Each sorting arm of a food sorter is swung by an air cylinder through a lever on the foot of the arm's upright shaft. Four arms a machine, 240 levers a year.

Datum: shaft axis.

- Shaft: 16 mm, with two flats 12 mm apart over a height of 7.5 mm, below a shoulder; an M6 thread in its foot takes a screw with an 18 mm washer
- Cylinder: stroke 45 mm, pushes with 188 N and pulls with 158 N; the full stroke must turn the shaft 42 to 46°
- The lever stands square to the stroke at half stroke; with the rod fully out, the shaft's flats lie parallel to the stroke
- Rod end: fork 8.6 mm wide with an 8 mm pin, which runs in a pressed-in plain bearing, 8 x 10 x 8 mm
- Wet room, up to two strokes a second

The stroke fixes the length: 22.5 mm either side of square on a 60 mm radius turns the shaft 2 x asin(22.5/60) = 44°.

The lever is laser-cut from 8 mm stainless 304, which fits the fork with 0.3 mm on each side and matches the plain bearing's length. Its outline tapers from a 32 mm hub to an 18 mm end. Only the 10 mm eye is reamed, for the bearing.

The hub's hole copies the shaft, 16.2 mm round and 12.2 mm across the flats, so the torque needs no key. The flats lie 68° from the arm, 90° less half the swing. At 188 x 60 = 11,300 N·mm they bear with about 40 MPa on average.

The 0.2 mm of play would let the arm rock about 1° each way. The screw below, clamping the lever against the shoulder, can't prevent that alone: with a clamp of about 6 kN, friction of 0.15 and a mean radius of 7 mm, the shoulder holds 6,300 N·mm of the 11,300. So the lever must also be bonded to the shaft with a gap-filling retaining compound, which takes up the play. The round parts of the joint, about 200 mm² at a radius of 8 mm, carry 16,000 N·mm at a shear stress of only 10 MPa.

The model, in FreeCAD:

```python
"""Crank."""

import FreeCAD as App
import Part
from FreeCAD import Vector
from math import acos, asin, cos, degrees, sin

SPINDLE_D = 16
SPINDLE_FLATS = 12
CRANK_R = 60
CRANK_T = 8
STROKE = 45
CRANK_HUB, CRANK_EYE = 32, 10  # the eye takes a plain bearing 8 x 10 x 8
SWING = 2 * degrees(asin(STROKE / 2 / CRANK_R))


def lever(length, hub, tip):
    """Outline of two circles and their tangents, along x."""
    lean = acos((hub - tip) / 2 / length)
    a, b = (hub / 2 * cos(lean), hub / 2 * sin(lean)), (length + tip / 2 * cos(lean), tip / 2 * sin(lean))
    a_low, a_high = Vector(a[0], -a[1], 0), Vector(a[0], a[1], 0)
    b_low, b_high = Vector(b[0], -b[1], 0), Vector(b[0], b[1], 0)
    return Part.Wire([
        Part.Arc(a_low, Vector(-hub / 2, 0, 0), a_high).toShape(),
        Part.LineSegment(a_high, b_high).toShape(),
        Part.Arc(b_high, Vector(length + tip / 2, 0, 0), b_low).toShape(),
        Part.LineSegment(b_low, a_low).toShape(),
    ])


# on the spindle's flats
flats = SPINDLE_FLATS + 0.2
bore = Part.makeCylinder(SPINDLE_D / 2 + 0.1, 2 * CRANK_T, Vector(0, 0, -CRANK_T))
bore = bore.common(
    Part.makeBox(flats, 2 * SPINDLE_D, 2 * CRANK_T, Vector(-flats / 2, -SPINDLE_D, -CRANK_T))
)
bore = bore.rotated(Vector(0, 0, 0), Vector(0, 0, 1), -SWING / 2)

eye = Part.makeCylinder(CRANK_EYE / 2, 2 * CRANK_T, Vector(CRANK_R, 0, -CRANK_T))

result = Part.Face(lever(CRANK_R, CRANK_HUB, 18)).extrude(Vector(0, 0, CRANK_T))
result = result.translated(Vector(0, 0, -CRANK_T / 2))
result = result.cut(eye).cut(bore).removeSplitter()
Part.show(result)
```
